On an overhead blasting robot, a moving trolley pulls hanging loops of cable and hose along two tracks, and this arm links the trolley to the first carrier on each track. It stands on a flat steel support at least 40 mm wide, and reaches level through a window in the carrier's 8 mm web: 50 mm wide along the travel, from 7 mm below the support's top to 48 mm above it. Measured from the support's centreline, the web lies 275 mm out on the cable track and 125 mm out on the hose track, with the tracks' posts, which the arm must pass, 335 mm out on both; allow 300 N along the travel, either way, in grit and dust, for 40 arms a year.

One arm should serve both tracks, so the farther web sets the length. I saw it from 40 × 40 × 3 square tube in S235, which welds straight to the support and needs no other work.

In the 50 × 55 window a 40 mm tube has 5 mm of play on each side, 7 mm below and 8 mm above. The carrier can rock on its track without jamming, yet the trolley takes it up after a few millimetres.

At 320 mm long, with 20 mm behind the support's centreline, the arm ends 21 mm past the cable carrier's web. On the hose track it simply sticks out further. On both it passes the posts with 35 mm to spare.

The 300 N acts 275 mm out. That is 82 N m on a section modulus of 4,660 mm³, or 18 MPa. Strength is not the limit; filling the window is.

The model, in OpenSCAD:

```openscad
// Tow arm.

$fn = 96;

POST = 40;
POST_T = 3;
TOW_ARM_L = 320;

eps = 0.01;

width = POST;
height = POST;
wall = POST_T;
length = TOW_ARM_L;

module oblong(width, height, radius) {
    offset(r = radius)
        square([width - 2 * radius, height - 2 * radius], center = true);
}

// Feature: EN 10219 hollow section along z, centred.
module box_tube(width, height, wall, length) {
    radius = 2 * wall;
    difference() {
        linear_extrude(height = length, center = true)
            oblong(width, height, radius);
        linear_extrude(height = length + 2 * eps, center = true)
            oblong(width - 2 * wall, height - 2 * wall, radius - wall);
    }
}

box_tube(width, height, wall, length);
```
